A differential runs in two taper bearings whose preload, and the backlash of the ring gear, are set at assembly by choosing one ring for each end.

What the ring meets:
- a bearing cup, 75 mm across, whose flat back it supports, with a 1 mm bevel round the back's outer edge;
- the bore that the cup sits in, also 75 mm;
- a shoulder facing the cup, nominally 2.5 mm behind it and open to 67 mm across. The bearing's cage needs that opening kept free.

The gap to be filled varies by up to 0.3 mm either way. Thrust through the ring reaches about 55 kN, in hot gear oil. Two go into each unit, so 120,000 are fitted a year, plus the spread of sizes kept in stock.

Thickness is what this ring is for, so both faces are ground and the rings are sorted by thickness round 2.5 mm.

The bore is 67 mm, as far in as the cage allows. The outside is 74.6 mm, which drops into the 75 mm seat with 0.2 mm a side. That leaves 845 mm² of face against the shoulder. The cup's bevel leaves its back flat only out to 73 mm across, so the cup bears on 660 mm², and 55 kN presses there with 83 MPa. C45 hardened to 45 HRC carries this without taking a set, which would lose the preload.

The ring is only 3.8 mm wide. Blanked from sheet, it would throw away a 67 mm core each time, so I part it from tube, harden it and then grind it flat. There are no marks or notches: it fits either way round.

The part in CadQuery (millimetres):

```python
"""Side shim."""

import cadquery as cq

CASE_BEARING = (45, 75, 20, 20, 15.5)  # 32009
CONE_SEAT = 76
LIP_BACK = 98.5
LIP_R = 33.5  # the shoulder and the shim clear the bearing's cage from 67 across
CUP_BACK = CONE_SEAT + CASE_BEARING[2]
SEAT_R = CASE_BEARING[1] / 2
SIDE_SHIM = (LIP_R, SEAT_R - 0.2, LIP_BACK - CUP_BACK)  # picked by thickness to set preload and backlash, which moves the case by 0.3 at most


def flat_ring(inner, outer, thickness):
    return cq.Workplane("XY").circle(outer).circle(inner).extrude(thickness)


result = flat_ring(*SIDE_SHIM)
```
